Behind a robot's chest shell sits a carrier for its power board and depth camera, which also ties the front edges of the trunk's two side plates together. Positions are from the centreline and from the ground. The side plates are 8 mm thick, with M4 threads at x = ±96, heights 748, 836 and 890. The chest shell's M4 bosses land at x = ±84, heights 775 and 868.

The power board, 148 × 108 mm about height 790, has M3 holes at x = ±69, heights 759 and 821, and needs air behind it. The camera's M3 screws are at x = ±22.5, height 942. Leads pass from front to back above the board's middle. In a chest fall, guards press on this piece straight over the side plates. The robot runs, so it shakes. 200 a year.

Everything it joins or carries lies flat against its front or back, so a flat sheet does the job: 2 mm 5052, laser cut, with no bends and no machining. In a fall the guards only squeeze it against the side plates, so thickness isn't set by the blow.

The lower part spans the full 200 mm between the plates' outer faces. Above it a tongue, 78 mm wide near its top, rises to 949 mm for the camera, with 8 mm radii where it leaves the shoulders.

Two windows take out most of the middle. One, 120 × 60 mm, lets air reach the board's back. The other, 148 × 62 mm, passes the leads. A 15 mm strip stays between them, and with the outer frame it keeps the side plates from racking. All window corners have an 8 mm radius. The holes are plain clearance, 4.5 mm for M4 and 3.4 mm for M3.

The part in CadQuery (millimetres):

```python
"""Tray. Drawn lying on its back: x runs from the centreline, y is the height above the ground, and z points to the robot's front."""

import math
import cadquery as cq

CLEAR = {2: 2.2, 2.5: 2.7, 3: 3.4, 4: 4.5, 5: 5.5, 6: 6.6}
FRAME_IN = 92
FRAME_OUT = 100
TRAY = 2
FRAME_MID = (FRAME_IN + FRAME_OUT) / 2
TRAY_SCREWS = (748, 836, 890)
CHEST_X = 84
CHEST_BOSSES = [(x, z) for x in (-CHEST_X, CHEST_X) for z in (775, 868)]
POWER_Z = 790
POWER_SCREWS = [(x, y) for x in (-69, 69) for y in (-31, 31)]
CAMERA_Z = 942
CAMERA_SCREWS = [(-22.5, 0), (22.5, 0)]


def leftward(a, b):
    """The unit normal, toward the inside, of the tangent from circle a to circle b."""
    turn = math.atan2(b[1] - a[1], b[0] - a[0]) + math.acos((b[2] - a[2]) / math.dist(a[:2], b[:2]))
    return math.cos(turn), math.sin(turn)


def belt(circles):
    """The outline of a belt laid anticlockwise round circles (u, v, radius); a negative radius is a hollow."""
    normals = [leftward(a, b) for a, b in zip(circles, circles[1:] + circles[:1])]
    on = lambda c, n: (c[0] - c[2] * n[0], c[1] - c[2] * n[1])
    outline = cq.Workplane("XY").moveTo(*on(circles[0], normals[-1]))
    for k, c in enumerate(circles):
        come, go = (math.atan2(n[1], n[0]) for n in (normals[k - 1], normals[k]))
        half = come + ((go - come) % math.tau if c[2] > 0 else -((come - go) % math.tau)) / 2
        if k > 0:
            outline = outline.lineTo(*on(c, normals[k - 1]))
        outline = outline.threePointArc(on(c, (math.cos(half), math.sin(half))), on(c, normals[k]))
    return outline.close()


def panel(u0, v0, u1, v1, r):
    return (
        cq.Workplane("XY")
        .center((u0 + u1) / 2, (v0 + v1) / 2)
        .rect(u1 - u0, v1 - v0)
        .extrude(TRAY)
        .edges("|Z")
        .fillet(r)
    )


tray = belt([(4 - FRAME_OUT, 744, 4), (FRAME_OUT - 4, 744, 4), (FRAME_OUT - 4, 904, 4), (52, 916, -8), (34, 944, 5), (-34, 944, 5), (-52, 916, -8), (4 - FRAME_OUT, 904, 4)]).extrude(TRAY)
tray = tray.cut(panel(-74, 832, 74, 894, 8))  # cable window
tray = tray.cut(panel(-60, POWER_Z - 33, 60, POWER_Z + 27, 8))  # air behind the power board
tray = (
    tray.faces(">Z")
    .workplane(origin=(0, 0, TRAY))
    .pushPoints([(x, z) for x in (-FRAME_MID, FRAME_MID) for z in TRAY_SCREWS] + CHEST_BOSSES)
    .hole(CLEAR[4])
)
tray = (
    tray.faces(">Z")
    .workplane(origin=(0, 0, TRAY))
    .pushPoints([(x, POWER_Z + z) for x, z in POWER_SCREWS] + [(x, CAMERA_Z + z) for x, z in CAMERA_SCREWS])
    .hole(CLEAR[3])
)

result = tray
```
